Four soft rubber balls keep rotor vibration out of a drone's 0.9 kg camera gimbal, and this part supports them from below. All positions are from the yaw axis. The balls stand at (±32, ±32) mm and snap by 9 mm necks into sheet 2 mm thick. On them rests an 82 mm square plate, from which a 42 mm motor hangs down through this part and sways by a few millimetres. Four M3 standoffs from the tray above come down 38 mm from the axis, ahead, behind and to either side. A stop post for the yaw axis is screwed on underneath, 30 mm ahead. The load reaches 27 N in a 3 g landing. 100 are needed a year.

All the neighbours meet it in one plane, so the cradle is a flat blank, cut by laser from 5052-H32 sheet. The balls' necks ask for 2 mm. That is ample for 27 N shared by four standoffs.

The motor passes through a 50 mm hole, which leaves 4 mm all round for sway. The plate above is 82 mm square and can't follow it, so if a ball tears, the gimbal drops on to the cradle and stays with the aircraft.

The outline is an 88 mm square with 12 mm corners. It keeps 6 mm from the standoffs' centres to the edge. The ball holes are 9 mm, and the standoff holes 3.4 mm.

The stop post's hole is 3.4 mm as well. Between it and the large opening 3.3 mm of sheet remains, which limits how much wider that opening could be.

CAD program (CadQuery, mm):

```python
"""Damper cradle."""

import math
import cadquery as cq

CLEAR = {2: 2.4, 2.5: 2.9, 3: 3.4, 4: 4.5}
DAMPER_T = 2
DAMPER_AT = 32
DAMPER_HOLE = 9
MOUNT_R = 38
CRADLE_HOLE = 50
YAW_STOP_R = 30


def on_circle(diameter, count=4, start=45):
    angles = [math.radians(start + 360 * k / count) for k in range(count)]
    return [(diameter / 2 * math.cos(a), diameter / 2 * math.sin(a)) for a in angles]


MOUNT = on_circle(2 * MOUNT_R, start=0)
DAMPERS, YAW_STOP = [(x, y) for x in (-DAMPER_AT, DAMPER_AT) for y in (-DAMPER_AT, DAMPER_AT)], (0, -YAW_STOP_R)


def make_damper_cradle():
    """Hangs from the tray round the yaw motor, under the damper plate, so that the gimbal's weight presses the dampers"""
    return (
        cq.Workplane("XY")
        .box(2 * MOUNT_R + 12, 2 * MOUNT_R + 12, DAMPER_T, centered=(True, True, False))
        .edges("|Z")
        .fillet(12)
        .faces(">Z")
        .workplane(origin=(0, 0, 0))
        .hole(CRADLE_HOLE)
        .pushPoints(DAMPERS)
        .hole(DAMPER_HOLE)
        .pushPoints([*MOUNT, YAW_STOP])
        .hole(CLEAR[3])
    )


result = make_damper_cradle()
```
